A torsion spring helps to straighten a robot's knee, and this piece holds its upper end on the outside of the thigh; ten a year, one design for both legs. Measured from the knee axis and the thigh plate's outer face, the spring's 2.2 mm wire runs straight along y at x = +13 on the left leg and -13 on the right, 23.6 mm above the plate, and ends at y = -34; it pushes sideways with up to 45 N. Two M2.5 threads lie under the plate's holes at x = ±4.5, y = -40, two other screws at x = ±13.5, y = -41 have 4.5 mm heads that must clamp the plate directly, two M3 screws at x = ±9, y = -48.25 have 5.5 mm heads on the plate, and a cap of 16 mm radius sits round the axis.

The wire runs well above the plate, so the piece is a tower on a foot, printed upright in PETG at 60% infill.

The push is sideways, along x, and the tower is 38 mm wide in that direction. It is 11 mm deep and starts 24 mm from the axis, 8 mm clear of the cap. Two slots, 2.6 mm wide and open at the top, lie at x = ±13, so one design serves both legs and the wire drops in. The wall outside each slot is 4.7 mm thick; even if the wire rides up until it is flush with the slot's top, its middle 4 mm above the floor, 45 N bends the wall with only about 5 MPa.

Three ribs brace the tower from behind, with the two fixing screws between them in a 4 mm foot. The foot's corners are cut away round the two screws at x = ±13.5, so no plastic lies under their heads, and its end stays 0.5 mm clear of the M3 heads. Two pockets save material.

The model, in CadQuery:

```python
"""Thigh anchor. Holds the spring's upper leg; x and y count from the knee axis, z from the thigh plate's outer face."""

import cadquery as cq

THIGH_SLOPE = 17
SHIN_SLOPE = 27
M25_CLEAR = 2.7
KNEE_SET = 40
WIRE_D = 2.2
COIL_R = 13
COIL_PITCH = 2.6
COILS = 7
DRUM_L = 25
DRUM_FLANGE = 4
CAP_T = 2.6
COIL_START = DRUM_FLANGE + 1.4
BRACKET_T, BRACKET_SCREWS = 4, [(-4.5, -40), (4.5, -40)]


def panel(x0, x1, y0, y1, height, r):
    """A plate on z = 0 with round upright corners."""
    return (
        cq.Workplane("XY")
        .box(x1 - x0, y1 - y0, height, centered=False)
        .edges("|Z")
        .fillet(r)
        .translate((x0, y0, 0))
    )


SPRING_WRAP = 360 * COILS + THIGH_SLOPE + SHIN_SLOPE - KNEE_SET
SPRING_RISE = COIL_PITCH * SPRING_WRAP / 360
SLOT_W = WIRE_D + 0.4

high = DRUM_L + CAP_T
base = panel(-19, 19, -45, -24, BRACKET_T, 3)
tower = panel(-19, 19, -35, -24, high, 3)
rib = (
    cq.Workplane("YZ")
    .polyline([(-45, BRACKET_T), (-34, BRACKET_T), (-34, high), (-36, high)])
    .close()
    .polyline([(-41, BRACKET_T + 2), (-36.5, BRACKET_T + 2), (-36.5, BRACKET_T + 13)])
    .close()
    .extrude(1.2, both=True)
)

part = base.union(tower)
for x in (-9, 0, 9):
    part = part.union(rib.translate((x, 0, 0)))

part = (
    part.copyWorkplane(cq.Workplane("XY", origin=(0, 0, high)))
    .pushPoints([(-4.5, -29.5), (4.5, -29.5)])
    .rect(6.5, 6)
    .cutBlind(-(high - BRACKET_T))  # pockets
    .pushPoints([(-COIL_R, -29.5), (COIL_R, -29.5)])
    .rect(SLOT_W, 11)
    .cutBlind(-(high - COIL_START - SPRING_RISE + WIRE_D / 2))
)
part = (
    part.copyWorkplane(cq.Workplane("XY", origin=(0, 0, BRACKET_T)))
    .pushPoints(BRACKET_SCREWS)
    .circle((M25_CLEAR + 0.2) / 2)
    .cutBlind(-BRACKET_T)
    .pushPoints([(-15, -41.5), (15, -41.5)])
    .rect(8.4, 7)
    .cutBlind(-BRACKET_T)  # the screws at x = ±13.5 bear on the plate itself
)

result = part
```
